We need the piece that joins a patient lift's column to its wheeled base. The column is a steel channel, 240 mm wide with 3 mm walls, open to the front; its covers end 110 mm ahead of its back. Take the middle of the column's back as datum.

The base offers two 50 mm square cross tubes with M10 threads. Two threads lie 95 mm ahead of the datum, at 75 mm left and right. Four lie 37 mm behind it, at 25 and 75 mm left and right. A cloth bellows 98 mm wide is bonded down between 94 and 107 mm ahead. A cabinet leaves a notch for you, 244 mm wide and reaching 62 mm behind the datum.

Patient and lifted gear pull the column forward with about 800 N m about your front edge. Indoor use, 60 a year.

The forward pull decides this plate. It tips about its front edge, 147 mm from the rear bolts, so those four share 800 / 0.147 = 5,440 N, or 1,360 N each. That is why four of the six bolts are at the back.

The plate bends where it leaves the column's back wall: 5,440 N × 37 mm over a section 243 × 10 mm gives 50 MPa. S235 is ample, and it welds to the column without trouble.

It is cut by laser with its 11 mm bolt holes, tumbled, welded to the column and coated with it. Behind the column the sides taper from 243 to 180 mm, since only the bolts need carrying there. A window of 200 × 62 mm inside the column saves about 1 kg and leaves a 31 mm strip in front for bolts and bellows.

The model, in CadQuery:

```python
"""Column foot."""

import cadquery as cq

CLEAR = {3: 3.4, 4: 4.5, 5: 5.5, 6: 6.6, 8: 9, 10: 11}
TUBE = 50
RAIL_FRONT = -298
RAIL_LENGTH = 1030
CASTER_AT = (TUBE / 2, RAIL_LENGTH - TUBE / 2)
COLUMN_Y = 670  # the column's back on the base's scale, which runs to the rear; the foot's own y runs forward from there
CROSS_Y = (COLUMN_Y - 95, RAIL_FRONT + CASTER_AT[1])
COLUMN_BOLTS = ((-75, 75), (-75, -25, 25, 75))  # across, in the front and the rear member
FOOT_T, FOOT_DEPTH, FOOT_WINDOW = 10, 170, (200, 62)
COLUMN_W = 240
COLUMN_DEPTH = 110


def mirrored(half):
    """The corners of an outline that is symmetric about x = 0."""
    return [*half, *[(-x, y) for x, y in half[::-1]]]


half = COLUMN_W / 2 + 1.5
foot = (
    cq.Workplane("XY")
    .polyline(mirrored([(90, COLUMN_DEPTH - FOOT_DEPTH), (half, -8), (half, COLUMN_DEPTH)]))
    .close()
    .extrude(FOOT_T)
    .edges("|Z and (not >Y)")
    .fillet(12)
    .edges("|Z and >Y")
    .fillet(2)
)
window = (
    cq.Workplane("XY", origin=(0, COLUMN_DEPTH / 2 - 7, 0))
    .rect(*FOOT_WINDOW)
    .extrude(FOOT_T)
    .edges("|Z")
    .fillet(12)
)

result = (
    foot.cut(window)
    .faces(">Z")
    .workplane(origin=(0, 0, FOOT_T))
    .pushPoints([(x, COLUMN_Y - y) for xs, y in zip(COLUMN_BOLTS, CROSS_Y) for x in xs])
    .hole(CLEAR[10])
)
```
